- Right side of the chassis of a driverless counterbalanced stacker. It ties floor, bulkhead, front wall and skirt together. Weight behind the load axle (y 1235) is welcome as ballast.
- Datum: floor under the rear face; y forward, z up, in mm.
- Outer face at x 445, flush with the rear skirt, which ends at y 165 and reaches from z 80 to 281.
- Butting inside: floor plate at z 80 to 99, bulkhead at y 480 to 505 up to z 1030, front wall at y 811 to 830 up to z 1015.
- The battery leaves through this wall: with tray and lifting eyes y 518 to 732, z 328 to 895. Door stops 19 high line the opening above and below.
- A camera with an M20 thread sits at y 307, z 1006. A cable mount inside needs M5 at y 606.5, z 965.
- Room: y 165 to 940, up to z 1110. The plastic covers are trimmed to the wall's edge.
- Indoor use; 300 a year.

This wall has to be structure and ballast at once, so I cut it from 25.4 mm S355 plate. It weighs about 108 kg even with its door opening, and it needs no stiffeners.

The opening is 226 × 630 mm, from y 512 to 738 and z 300 to 930. That leaves 6 mm on each side of the battery tray and 35 mm above the lifting eyes, of which the door's stop takes 19. About 120 mm of plate remains ahead of the opening at its upper corner and at least 113 mm above it, so the wall still works as a closed frame.

The outer edge runs in large radii up to about z 1080, which gives the covers a smooth line to follow. The lower edge and the short rear edge stay straight for the floor and skirt welds.

The plate is thick enough to be tapped directly: M20 right through for the camera, and a blind M5 hole 14 mm deep for the cable mount. The wall is painted after welding.

The part in build123d (millimetres):

```python
"""Right wall."""

from build123d import *

UP, DOWN, RIGHT, LEFT, FORE, AFT = (0, 0, 1), (0, 0, -1), (1, 0, 0), (-1, 0, 0), (0, 1, 0), (0, -1, 0)
SIDES = (1, -1)  # copy 1 of a pair is the right one
UNDER_FACE = (Align.CENTER, Align.CENTER, Align.MAX)
T5 = 4.76
T6 = 6.35
T19 = 19.05
T25 = 25.4
T32 = 31.75


def at(point, direction=UP):
    """A place whose z axis points that way, with its y axis upright if it can be."""
    across = Vector(UP).cross(Vector(direction))
    return Plane(point, across if across.length > 1e-6 else RIGHT, direction).location


def spot(place, point):
    return tuple((place * Pos(*point)).position)


MAST_OUT = 885
FORK_LOW = 40
FORK_Z = FORK_LOW + 2 * MAST_OUT
HALF_W = 445
IN_W = HALF_W - T25
FLOOR_Z = 80
SKIRT_END = 165
SKIRT_TOP = 281
WALL_EDGE = [(SKIRT_END, SKIRT_TOP), (203, SKIRT_TOP, 36), (207, 600, 3000), (241, 1072, 70), (470, 1090, 1200), (838, 1026, 45), (895, 750, 1500), (922, 470, 500), (922, FLOOR_Z), (SKIRT_END, FLOOR_Z)]
BULKHEAD_Y, BULKHEAD_TOP = 480, 1030
FRONT_Y = 830
FRONT_IN = FRONT_Y - T19
LOOM_Z = 965
LEG_X = 385
DOOR_Y, DOOR_Z = (512, 738), (300, 930)
SIDE_CAMERAS = [(s * HALF_W, 307, 1006) for s in SIDES]
CHARGER = at((-HALF_W, 725, 402), LEFT)
CHARGER_H = 25
STRIP_V = 43
CHARGER_SCREWS = [(s * 100, 0, CHARGER_H - 9) for s in SIDES]
CONTACT_SLOT = 40
BAY_Y = 40
DECK_Z = 370
DECK_TOP = DECK_Z + T25
OUTER_X = 330
OUTER_Y = 1045
MID_TIE_Z = 1000
MID_TIE_TOP = MID_TIE_Z + T25
BACK_PLATE_Y = 1160
HEAD_Z = 1895
BRIDGE_TOP = BULKHEAD_TOP + T19
HEAD_TOP = HEAD_Z + T5
HOOD_Y = 415
PANEL_Y = BULKHEAD_Y - T6
MOUNT_HOLE = (-13.5, 0, 2)
TIES = {
    "charge": ("Front wall-1", (-325, FRONT_IN, 870), AFT, DOWN, 18), "top": ("Post bridge-1", (0, 326, BRIDGE_TOP), UP, LEFT, 10),
    "aux": ("Electrics panel-1", (0, PANEL_Y, 655), AFT, LEFT, 6), "bus": ("Electrics panel-1", (0, PANEL_Y, 700), AFT, LEFT, 8), "post": ("Bulkhead-1", (170, BULKHEAD_Y, 1010), AFT, LEFT, 16),
    "deck": ("Drive deck-1", (0, BAY_Y + 28, DECK_TOP), UP, RIGHT, 10), "side": ("Right wall-1", (IN_W, 620, LOOM_Z), LEFT, FORE, 18),
    "wall1": ("Front wall-1", (230, FRONT_IN, 840), AFT, LEFT, 14), "wall2": ("Front wall-1", (-40, FRONT_IN, 800), AFT, LEFT, 12),
    "scan": ("Right side rail-1", (HALF_W + T32, 1050, 170), RIGHT, FORE, 10), "shift": ("Carriage back plate-1", (60, BACK_PLATE_Y, FORK_Z + 430), AFT, UP, 6),
    **{f"pod{n}": ("Head plate-1", (s * 163, HOOD_Y, HEAD_TOP), UP, (s, 0, 0), 5) for n, s in enumerate(SIDES, 1)},
    **{f"leg{n}": (f"Upright-{n}", (s * LEG_X, 946, 340), (s, 0, 0), FORE, 10) for n, s in enumerate(SIDES, 1)},
    **{f"rail{n}": (f"{hand} outer rail-1", (s * OUTER_X, OUTER_Y + 17, 1560), (s, 0, 0), DOWN, 6) for n, s, hand in ((1, 1, "Right"), (2, -1, "Left"))},
    **{f"tie{n}": ("Middle tie-1", (s * 290, 955, MID_TIE_TOP), UP, AFT, 6) for n, s in enumerate(SIDES, 1)},
}
MOUNTS = {key: Plane(point, along, way).location for key, (_, point, way, along, _) in TIES.items()}
TIE_SCREWS = {key: MOUNTS[key] * Pos(*MOUNT_HOLE) for key in ("charge", "post", "side", "wall1", "wall2")}  # the heavy looms


def outline(corners):
    """A closed outline through (u, v) or (u, v, corner radius)."""
    turn = sum(a[0] * b[1] - b[0] * a[1] for a, b in zip(corners, corners[1:] + corners[:1]))
    with BuildSketch() as sketch:
        Polygon(*[c[:2] for c in corners][::1 if turn > 0 else -1], align=None)
        for u, v, radius in [c for c in corners if len(c) == 3]:
            fillet(sketch.vertices().sort_by_distance((u, v))[0], radius)
    return sketch.sketch


def frame(us, vs, *radius):
    return [(us[0], vs[0], *radius), (us[1], vs[0], *radius), (us[1], vs[1], *radius), (us[0], vs[1], *radius)]


def centred(w, h, *radius):
    return frame((-w / 2, w / 2), (-h / 2, h / 2), *radius)


def along_x(corners, x, length, mode=Mode.ADD):
    extrude(Plane.YZ.offset(x) * outline(corners), length, dir=RIGHT, mode=mode)


def holes(points, way, d, depth, below=0):
    """Holes in a face that looks that way and lies so far below the points."""
    with Locations([at(p.position if isinstance(p, Location) else p, way) * Pos(Z=-below) for p in points]):
        Cylinder(d / 2, depth, align=UNDER_FACE, mode=Mode.SUBTRACT)


def tie_holes(host):
    for key, place in TIE_SCREWS.items():
        if TIES[key][0] == host:
            holes([place], place.z_axis.direction, 5, 14, MOUNT_HOLE[2])


def blanking_screws():
    """They close six spare tapped holes under the charging plate."""
    return [(-HALF_W, y + dy, z) for y in (677, 803) for dy, z in ((-18, 286), (18, 286), (0, 252))]


side = 1

way = (side, 0, 0)
with BuildPart() as wall:
    along_x(WALL_EDGE, side * IN_W, side * T25)
    holes([SIDE_CAMERAS[side < 0]], way, 20, T25)
    if side > 0:
        along_x(frame(DOOR_Y, DOOR_Z, 6), IN_W, T25, Mode.SUBTRACT)
        tie_holes("Right wall-1")
    else:
        holes([spot(CHARGER, (u, v, 0)) for u, v, _ in CHARGER_SCREWS] + blanking_screws(), way, 8, 20)
        extrude(CHARGER * outline(centred(CONTACT_SLOT, 2 * STRIP_V + CONTACT_SLOT, 15)), -T25, mode=Mode.SUBTRACT)

result = wall.part
```
